- Drives a planer's cutter at 9,000 to 10,000 rpm.
- Datum: outer face of the bearing's inner ring, distances outward along the shaft.
- Shaft: 17.01 mm to 12.5, a 13.6 mm relief to 15.5, then an M16 × 1.5 left-hand thread to 22.5. Key 5 × 5 × 10, from 1.5 to 11.5, its top 10.5 from the axis.
- Nut: 24 across flats, 8 high.
- The bearing's housing ends at 4.5; its circlip leaves a 41 mm opening.
- Belt: five ribs, section PJ, centred at 12. The motor's pulley is 22 mm, turns at 19,000 rpm and lies 89.9 mm away.
- A leadscrew crosses in front at 31. Nut and belt must come off past it.
- Power up to 1,800 W; wood dust.
- 4,000 a year.

The belt's pitch line runs 1.2 mm outside each rim, so 19,000 rpm × 24.4 / 46.4 gives 9,990 rpm with a rim of 44 mm, just inside the range before any slip. I keep that rim. It carries five PJ grooves, 2.34 mm apart, on a width of 14 mm centred on the belt. A 24 mm hub passes through the circlip's opening to the bearing's ring, and the rim starts 0.5 mm outside the housing.

The leadscrew leaves little room. I sink the nut 4 mm into a 34 mm recess, so it ends at 23 and leaves 8 mm in front. On the pulley's outer face it would leave 4 mm.

Torque is 1,800 W / 1,046 rad/s = 1.7 N m, or about 200 N at the key. Aluminium 6061-T6 takes that easily and keeps the spinning mass low. Bore, grooves and recess are turned in one chucking, so they run true at this speed. The keyway is broached through afterwards.

CAD program (CadQuery, mm):

```python
"""Cutter pulley, about the z axis. The outer face of the bearing's inner ring, the brief's datum, lies at z = 182; outward is +z."""

import cadquery as cq

BEARING_X = 168
PULLEY_X = 187
PULLEY_W = 14
CUTTER_PULLEY_D = 44

CUTTER_KEY_WIDTH = 5
CUTTER_KEY_FLOOR = 5.5
NUT_X = PULLEY_X + PULLEY_W
NUT_SEAT = NUT_X - 4  # the nut is sunk into the pulley, so that it and the belt come off in front of the leadscrew


def pulley_rim(d):
    """Five grooves of ISO 9982 section PJ."""
    groove = [(0, -0.95), (-2, -0.25), (-2, 0.25), (0, 0.95)]
    return [(d / 2, PULLEY_X), *[(d / 2 + r, PULLEY_X + PULLEY_W / 2 + 2.34 * k + z) for k in range(-2, 3) for r, z in groove], (d / 2, NUT_X)]


CUTTER_PULLEY = [(8.52, BEARING_X + 14), (12, BEARING_X + 14), (12, PULLEY_X), *pulley_rim(CUTTER_PULLEY_D), (17, NUT_X), (17, NUT_SEAT), (8.52, NUT_SEAT)]

keyway = cq.Workplane("XY", origin=(0, 0, BEARING_X)).box(
    CUTTER_KEY_FLOOR + CUTTER_KEY_WIDTH + 0.2,
    CUTTER_KEY_WIDTH + 0.02,
    NUT_X - BEARING_X,
    centered=(False, True, False),
)

pulley = (
    cq.Workplane("XZ")
    .polyline(CUTTER_PULLEY)
    .close()
    .revolve(360, (0, 0, 0), (0, 1, 0))
    .cut(keyway)
)

result = pulley
```
